A small camera looks out through the clear dome of a buoy's housing, and this part holds it on the tube's axis, ahead of the dome's retaining ring. Measured forward from the bulkhead it stands on, the ring ends at 39.3 mm and the dome's inside is a hemisphere of 43.5 mm radius centred at 32.8 mm, behind which lies an 88 mm bore; the bulkhead has M3 screws 17 mm either side of the axis and 4 mm above it. The camera's board, 25 x 24 mm with a 3 mm deep socket on its back, has M2 holes 10.5 mm either side and 12.5 mm below the lens, and its ribbon, 16 mm wide, runs back 20 mm above the axis. The camera weighs 3 g; make 20 a year.

The load is nothing; position and view decide the shape. A box 49 mm long carries the board on 3 mm spacers, which leave room for the socket behind it. The lens then stands well past the ring, so the ring cannot enter the picture.

The box is 50 mm wide and reaches from 12 mm above the axis to 17 mm below. The ribbon passes over the top with 8 mm to spare. The front corners are 30 mm from the axis, where the dome's inside is at 40 mm.

I print it in PETG as a shell, open below, with its roof on the bed, so no supports are needed. Roof and sides are 2 mm thick. The two ends are 7 mm, to hold M3 inserts at the back and M2 inserts at the front. The two lower screws are enough for so light a board.

Dark grey plastic keeps its reflection in the dome faint.

The model, in CadQuery:

```python
"""Camera mount. It stands on the bulkhead at y = 0 and reaches into the dome; open below."""

import cadquery as cq

MOUNT_W, MOUNT_L, MOUNT_TOP, MOUNT_BOTTOM, MOUNT_WALL, MOUNT_END = 50, 49, 12, -17, 2, 7
MOUNT_SCREW_X, MOUNT_SCREW_Z = 17, 4
CAMERA_HOLE_X = 10.5
CAMERA_HOLE_Z = -12.5
UP = (True, True, False)

base = cq.Workplane("XY", origin=(0, -MOUNT_L / 2, MOUNT_BOTTOM))
cavity = base.box(MOUNT_W - 2 * MOUNT_WALL, MOUNT_L - 2 * MOUNT_END, MOUNT_TOP - MOUNT_BOTTOM - MOUNT_WALL, centered=UP)

mount = (
    base.box(MOUNT_W, MOUNT_L, MOUNT_TOP - MOUNT_BOTTOM, centered=UP)
    .edges("|Z")
    .fillet(2)
    .cut(cavity)
    .copyWorkplane(cq.Workplane("XZ"))
    .pushPoints([(x, MOUNT_SCREW_Z) for x in (-MOUNT_SCREW_X, MOUNT_SCREW_X)])
    .circle(2)  # for M3 inserts
    .cutBlind(MOUNT_END)
    .copyWorkplane(cq.Workplane("XZ", origin=(0, -MOUNT_L, 0)))
    .pushPoints([(x, CAMERA_HOLE_Z) for x in (-CAMERA_HOLE_X, CAMERA_HOLE_X)])
    .circle(1.5)  # for M2 inserts
    .cutBlind(-MOUNT_END)
)

result = mount
```
